- Closes one side of a wheel with a motor inside, and carries the wheel on its bearing. Both sides use the same part: 40 a year.
- Datum: the wheel's axis and middle plane, z outward.
- Rim: bore 94, outside 112, end face at z 30. Ten M3 threads on a 103 circle, the first at 18°.
- Bearing: 17 × 30 × 7, from z 27 to 34, put in from inside. The axle stands still and the cover turns, at up to 340 rev/min.
- Motor: 0.6 mm of air between magnets and stator; the windings end at z 19.
- A clamp ring for the tyre, bore 91.2, lies at z 34 under the same ten screws.
- Plates are screwed to the outer face at z 36: three M5 on a 46 circle, the first at 180°. One plate has a spigot of 25.96 that enters to z 34.4.
- Load: 80 N on the bearing when two wheels carry the 32 kg robot.
- Wet ice.

Two diameters decide this part: the one that centres on the rim and the one that holds the bearing. Any offset between them eats into the motor's 0.6 mm of air. Both are therefore turned in one chucking, from aluminium 6061-T6.

The spigot is 93.96 mm in the 94 mm bore and reaches from z 27 to 30. The bearing seat is 29.99 mm, a light press. The outer ring turns under a load that stays put, and a loose ring would creep in its seat. A lip with a 26 mm bore stops the bearing at z 34 and takes the plate's spigot.

The flange is 4 mm thick and 111 mm across, just inside the rim's edge. Inside 90.8 mm the face is raised by 2 mm to z 36, which gives the plates their seat and locates the tyre's clamp ring.

Ten 3.4 mm holes pass the rim screws. The three M5 threads run through the full 9 mm. Paint covers all but the seats.

The model, in build123d:

```python
"""Motor cover."""

import math
from build123d import *

RIM_D, RIM_BORE, RIM_HALF = 112, 94, 30
COVER_FLANGE = 34
COVER_FACE = 36
RIM_PCD, RIM_SCREWS, RIM_START = 103, 10, 18
HUB_PCD = 46
COVER_BORE = 26
WHEEL_BEARING, WHEEL_BEARING_Z = (17, 30, 7), 27   # 6903-2RS
BEARING_PRESS = 0.01


def broken(corners):
    """A closed outline with each corner (a, b, c) chamfered by c."""
    points = []
    for before, here, after in zip(corners[-1:] + corners[:-1], corners, corners[1:] + corners[:1]):
        for other in (before, after) if len(here) > 2 else (None,):
            share = here[2] / math.dist(here[:2], other[:2]) if other else 0
            points.append(tuple(here[i] + share * (other[i] - here[i]) if other else here[i] for i in (0, 1)))
    return points


def outline(corners, plane=Plane.XZ):
    """A sketch through corners; on the usual plane they are (radius, z) of a turned section."""
    return plane * Face(Wire.make_polygon(broken(list(corners))))


def hole(at, along, d, depth, **more):
    """A hole from the face at `at`. More: tap (the thread), tap_depth, countersink, ream, blind."""
    return dict(at=tuple(at), along=tuple(along), d=d, depth=depth, **more)


def drill(holes):
    """Cuts holes in the piece that is being built."""
    tools = []
    for h in holes:
        r, depth, sink = h.get("ream", h.get("tap", h["d"])) / 2, h["depth"], h.get("countersink", 0) / 2
        mouth = [(0, -1), (sink, -1), (sink, 0), (r, sink - r)] if sink else [(0, -1), (r, -1)]
        thread = [(r, h["tap_depth"]), (h["d"] / 2, h["tap_depth"])] if "tap_depth" in h else []
        tip = h["d"] / 2 if thread else r
        shape = outline([*mouth, *thread, (tip, depth), (0, depth + 0.6 * tip * h.get("blind", False))])
        tools.append(Solid.revolve(shape, 360, Axis.Z).moved(Plane(h["at"], z_dir=h["along"]).location))
    add(tools, mode=Mode.SUBTRACT)


def polar(pcd, count, z, start=0):
    return [(pcd / 2 * math.cos(a), pcd / 2 * math.sin(a), z) for a in (math.radians(start + 360 * k / count) for k in range(count))]


DOWN = (0, 0, -1)
LIP_Z = WHEEL_BEARING_Z + WHEEL_BEARING[2]
WHEEL_SEAT = (WHEEL_BEARING[1] - BEARING_PRESS) / 2
MOTOR_COVER_SECTION = [(WHEEL_SEAT, WHEEL_BEARING_Z, 0.4), (RIM_BORE / 2 - 0.02, WHEEL_BEARING_Z, 0.5), (RIM_BORE / 2 - 0.02, RIM_HALF), (RIM_D / 2 - 0.5, RIM_HALF), (RIM_D / 2 - 0.5, COVER_FLANGE),
                       (45.4, COVER_FLANGE), (45.4, COVER_FACE, 0.5), (COVER_BORE / 2, COVER_FACE, 0.3), (COVER_BORE / 2, LIP_Z), (WHEEL_SEAT, LIP_Z)]
MOTOR_COVER_HOLES = [*(hole(p, DOWN, 3.4, 4) for p in polar(RIM_PCD, RIM_SCREWS, COVER_FLANGE, RIM_START)), *(hole(p, DOWN, 4.2, 9, tap=5) for p in polar(HUB_PCD, 3, COVER_FACE, 180))]
section = MOTOR_COVER_SECTION
holes = MOTOR_COVER_HOLES

with BuildPart() as piece:
    revolve(outline(section), Axis.Z)
    if holes:
        drill(holes)

result = piece.part
```
